At the end of its return stroke a pneumatic piston with a flat 19 mm rear face, moving 0.13 kg at 200 mm/s, must land softly 1.3 mm in front of an end cap and may stay pressed there with 165 N. The cap offers a recess 1.7 mm deep, counted from its inner face: a lip 14.2 mm in diameter and 0.5 mm thick, then an undercut 15.2 mm wide down to the floor, with a 1 mm air hole in the centre. Through that hole, air at only 0.2 MPa has to start the piston again; conditions are greasy, 5 to 60 °C, and 6,000 are wanted a year.

A urethane disc, moulded with 1 degree of draft, cushions the landing and can be snapped in without glue. Its body is 14 mm wide and 3 mm thick, so it stands 1.3 mm out of the recess. A rim of 15 x 1 mm at the back springs past the lip into the undercut.

Restarting is the harder demand. A plain disc would seal against the piston, and air from its 5.5 mm centre hole would act on about 25 mm²: 5 N at 0.2 MPa, too little to count on against seal friction. Four radial slots, 2 mm wide and 1 mm deep, cross the front face. They end above the cap's face, so the air spreads round the disc and over the rest of the piston.

The remaining face is about 94 mm², which puts the 165 N at 1.8 MPa.

The model, in build123d:

```python
"""Head bumper. Its slotted face, at +z, meets the piston: the slots let the air spread over it."""

from math import radians, tan
from build123d import *

HEAD_BUMPER_D, HEAD_BUMPER_BORE, HEAD_BUMPER_T = 14, 5.5, 3  # stands 1.3 out of its cap; the hardest stroke squeezes it 0.6
RIM_D, RIM_T = 15, 1  # the head bumper's rim, which snaps behind the cap's lip
AIR_SLOT_W, AIR_SLOT_DEPTH = 2, 1
DRAFT = 1
FROM_FRONT = (Align.MIN, Align.CENTER, Align.MIN)


def moulded_ring(outer, bore, thickness):
    """A flat ring on z = 0 with draft on both walls."""
    lean = thickness * tan(radians(DRAFT))
    with BuildPart() as ring:
        with BuildSketch(Plane.XZ):
            Polygon((bore / 2, 0), (outer / 2, 0), (outer / 2 - lean, thickness), (bore / 2 + lean, thickness), align=None)
        revolve(axis=Axis.Z)
    return ring.part


with BuildPart() as bumper:
    add(moulded_ring(HEAD_BUMPER_D, HEAD_BUMPER_BORE, HEAD_BUMPER_T))
    add(moulded_ring(RIM_D, HEAD_BUMPER_BORE, RIM_T))
    with Locations((0, 0, HEAD_BUMPER_T - AIR_SLOT_DEPTH)), PolarLocations(0, 4):
        Box(HEAD_BUMPER_D, AIR_SLOT_W, AIR_SLOT_DEPTH, align=FROM_FRONT, mode=Mode.SUBTRACT)

result = bumper.part
```
